A shaker's platform has to move in a circle 2 mm across without turning. One driven crank moves it; three idlers between fixed plate and platform keep it straight and level. Design the idler. Three go into each product, 3,000 a year.

Heights run from the top of the lower bearing.

- Lower bearing: 686, bore 6 mm, width 5 mm, inner ring 8.2 mm outside. It hangs below height 0.
- Upper bearing: the same type, standing on height 16 mm, its axis parallel and 1.0 mm to the side.
- The fixed plate ends at 1 mm and the platform begins at 15 mm. Each has a 10.6 mm hole round its bearing's axis.
- Other parts come within 7.5 mm of the lower axis.

Speed is 3,000 rpm. The platform pulls sideways with 42 N; assume that one idler takes it all at the upper bearing. A spring also lifts the platform with 25 N, so both inner rings must be held endwise. Both ends can be reached with a driver.

All three idlers need the same 1.0 mm throw, or they would fight each other and the driven crank. Each is turned from 303 stainless steel in one piece, with the second journal turned off-centre.

- The journals are 5.99 mm across, to slide into the 6 mm bores. They are 4.8 mm long, 0.2 mm less than the bearings, so an M4 screw in each end clamps the inner ring and not the journal.
- The collars are 8 mm across and touch only the 8.2 mm inner rings. At 2 mm long they pass the plates' holes and leave 1 mm between plate and body.
- The body is 11 mm across, which leaves 2 mm to the nearest parts. Two flats, 9 mm apart, take a spanner while the screws are tightened.
- The weakest place is the lower journal's root, hollowed by the thread: 42 N x 18.5 mm / 16.9 mm³ = 46 MPa.

The part in CadQuery (millimetres):

```python
"""Idler crank."""

import cadquery as cq

SPOT_Z = 5
THROW = 1
POST_H = 30
CHASSIS_Z = SPOT_Z + POST_H
IDLER_BEARING = (6, 8.2, 13)
BEARING_H = 5
JOURNAL_D = IDLER_BEARING[0] - 0.01
CARRIER_Z = 55
LOWER_BEARING_TOP, UPPER_BEARING_Z = CHASSIS_Z + BEARING_H, CARRIER_Z + 1
IDLER_D, IDLER_H, COLLAR_D, COLLAR_H, JOURNAL_L = 11, UPPER_BEARING_Z - LOWER_BEARING_TOP, 8, 2, 4.8
IDLER_THREAD, IDLER_PILOT, IDLER_FLATS, FLATS_H = 7, 9, 9, 5
SIDES = (-1, 1)

# for a spanner, while the screws are tightened
flats = (
    cq.Workplane("XY", origin=(0, 0, IDLER_H - COLLAR_H - FLATS_H))
    .pushPoints([(0, i * (IDLER_FLATS / 2 + IDLER_D) / 2) for i in SIDES])
    .rect(2 * IDLER_D, IDLER_D - IDLER_FLATS / 2)
    .extrude(FLATS_H + COLLAR_H)
)

crank = (
    cq.Workplane("XY", origin=(0, 0, COLLAR_H))
    .circle(IDLER_D / 2)
    .extrude(IDLER_H - 2 * COLLAR_H)
    .cut(flats)
)

for end, x in (("<Z", 0), (">Z", -THROW)):
    crank = (
        crank.faces(end)
        .workplane(origin=(x, 0, 0))
        .circle(COLLAR_D / 2)
        .extrude(COLLAR_H)
        .faces(end)
        .workplane(origin=(x, 0, 0))
        .circle(JOURNAL_D / 2)
        .extrude(JOURNAL_L)
    )
    crank = crank.faces(end).edges().chamfer(0.3)

for end, x in (("<Z", 0), (">Z", -THROW)):
    crank = (
        crank.faces(end)
        .workplane(origin=(x, 0, 0))
        .cboreHole(3.3, 4, IDLER_THREAD, depth=IDLER_PILOT)
    )

result = crank
```
